- Holds the fixed half of a battery connector in an underwater vehicle, and lets it float 2 mm every way across its axis, so that it finds its mate.
- Datum: the connector's axis, midway between two frame plates that are 56 mm apart.
- Each frame plate has 5.5 mm holes 34 mm to either side of the axis.
- Connector body: 30 mm across, with its cable moulded on, so it cannot be threaded through a closed hole. The cable leaves downward.
- It hangs on two 7 mm sleeves, 28 mm to either side of the axis, each centred by a soft ring 15 mm across and 4 mm thick. The sleeves are cut to suit this part.
- Mating pushes with up to 200 N along the axis.
- Sea water. One per vehicle, 10 a year.

The moulded cable decides the shape. A slot 34 mm wide, open at the bottom, takes the 30 mm body with its lead on and leaves the 2 mm of float.

The part is a milled 6061-T6 block, 84 x 56 x 10 mm, anodised. It fills the gap between the frame plates and is tapped M5 at both ends, 34 mm each side of the axis. Two 15 mm through holes hold the soft rings.

At those holes each leg keeps 10 x 10 mm of section, in two strips. Half the push, 100 N in the middle of a 56 mm span, gives 1.4 N m on 167 mm³, or 8 MPa. The 10 mm thickness also leaves metal round the M5 threads.

CAD program (build123d, mm):

```python
"""Plug plate. Its slot is open below, so that the plug goes in with its moulded leads."""

from collections import namedtuple
from build123d import *

GAP = 28
BRACKET_T = 10
PLUG_PLATE_W = 84
PLUG_PLATE_SCREW = 34
PLUG_D = 30
PLUG_FLOAT = 2
GUIDE_Y = 28
FLOAT_RING = (15, 7, 4)
LAMP_THREAD = 27
PITCH = {2.5: 0.45, 3: 0.5, 4: 0.7, 5: 0.8, 6: 1, 8: 1.25, 10: 1.5, 16: 2, 20: 2.5, LAMP_THREAD: 1}
Y = Vector(0, 1, 0)
Z = Vector(0, 0, 1)
SIDES, CORNERS = (1, -1), [(1, 1), (-1, 1), (1, -1), (-1, -1)]


def turned(*profile):
    """The solid that an outline of (radius, z) gives about the z axis."""
    return Solid.revolve(Plane.XZ * Face(Wire.make_polygon(profile)), 360, Axis.Z)


Bore = namedtuple("Bore", "at way d depth kind sink", defaults=("drill", 0))


def drilled_size(bore):
    """Diameter and depth of the drill that starts the hole."""
    if "tap" in bore.kind:
        return round(bore.d - PITCH[bore.d], 2), bore.depth + 3 * PITCH[bore.d]
    return (round(bore.d - 0.2, 1), bore.depth + (0.5 if bore.kind == "ream" else 1)) if "ream" in bore.kind else (bore.d, bore.depth)


def cutters(bores):
    solids = []
    for bore in bores:
        (core, deep), r = drilled_size(bore), bore.d / 2
        mouth = [(bore.sink / 2, -1), (bore.sink / 2, 0), (r, bore.sink / 2 - r)] if bore.sink else [(r, -1)]
        end = [(0, bore.depth)] if bore.kind == "flat" else [(core / 2, bore.depth)] * (core < bore.d) + [(core / 2, deep)] * (deep > bore.depth) + [(0, deep + 0.3 * core)]
        solids.append(Plane(bore.at, z_dir=bore.way) * turned((0, -1), *mouth, (r, bore.depth), *end))
    return solids


end_bores = lambda spread: [Bore(Vector(a * spread, 0, b * GAP), Z * -b, 5, 12, "tap") for a, b in CORNERS]
PLUG_FACE_BORES = [Bore(Vector(s * GUIDE_Y, BRACKET_T / 2, 0), -Y, FLOAT_RING[0], BRACKET_T) for s in SIDES]
PLUG_END_BORES = end_bores(PLUG_PLATE_SCREW)

with BuildPart() as part:
    with BuildSketch(Plane.XZ):
        Rectangle(PLUG_PLATE_W, 2 * GAP)
        with Locations((0, -GAP)):
            SlotCenterToCenter(2 * GAP, PLUG_D + 2 * PLUG_FLOAT, rotation=90, mode=Mode.SUBTRACT)
    extrude(amount=BRACKET_T / 2, both=True)
    add(cutters(PLUG_FACE_BORES + PLUG_END_BORES), mode=Mode.SUBTRACT)

result = part.part
```
